Hoses and a cable run up a lift mast and are held to its fixed frame by a plastic clamp. The clamp needs a metal seat beside a cross tie.
- The tie is 20 mm steel plate. Its front edge is the datum.
- The clamp's M6 screw sits 32 mm ahead of that edge, at the middle of the tie's thickness, and enters its seat by 6.5 mm.
- The clamp reaches from 6 to 74 mm ahead of the edge and is 15 mm high. Its hoses must lie on a flat face over that whole length.
- A moving stage passes 77 mm ahead of the edge. Part of it also passes at the seat's back, 18 mm from the face that the clamp lies on.
- Weight and drag of the lines: under 100 N, along the mast.
- One per truck, 200 a year.

A short flat bar welded to the tie's edge is enough, so I saw it from S235 stock and tap one hole.

Its length is 74 mm. It backs the clamp to its very end, so the outermost line is still pressed on steel, and it leaves 3 mm to the moving stage. The height of 20 mm equals the tie's thickness, which makes the bar easy to line up for welding, and it stands 2.5 mm past the clamp above and below.

A thickness of 8 mm holds the 6.5 mm of M6 screw without a nut behind, and leaves 10 mm to the stage at the bar's back. Drag acts along the bar's 20 mm side: even at its tip, 100 N × 74 mm on 533 mm³ are 14 MPa.

The part in CadQuery (millimetres):

```python
"""Outer clamp bracket. x runs ahead, with the tie's front edge at x = 1308; y runs up the mast, with the middle of the tie's thickness at y = 990; the clamp lies on the face z = 0."""

import cadquery as cq

THICK = 20
FEED_D = 15
SHIFT_HOSE_D = 9.5
LINE_D, GROOVE_WALL = (SHIFT_HOSE_D, SHIFT_HOSE_D, 8), 2
LINE_AT = [sum(before + 1 + GROOVE_WALL for before in LINE_D[:k]) + (d + 1) / 2 for k, d in enumerate(LINE_D)]  # middle of each line, from the near side of the first one's groove in a pulley higher up the mast
FEED_GROOVE = GROOVE_WALL + (FEED_D + 1) / 2
LINE_GROOVES = [2 * FEED_GROOVE + at for at in LINE_AT]
CLAMP_SPAN = (-26, 42)
CLAMP_LINES = [6 + at for at in LINE_AT]
GUIDE_T = 8
TIE_EDGE = 1308
TIE_Z = (870, 980)
HEAD_X = (1305, 1305 + THICK)
CLAMP_X = HEAD_X[1] + 1 + LINE_GROOVES[0] - CLAMP_LINES[0]
OUTER_CLAMP_Z = TIE_Z[1] + THICK / 2


bar = (
    cq.Workplane("XY", origin=(TIE_EDGE, OUTER_CLAMP_Z, 0))
    .box(CLAMP_X + CLAMP_SPAN[1] - TIE_EDGE, THICK, GUIDE_T, centered=(False, True, False))
    .moveTo(CLAMP_X - TIE_EDGE, 0)
    .circle(6 / 2)
    .cutBlind(GUIDE_T)
)

result = bar
```
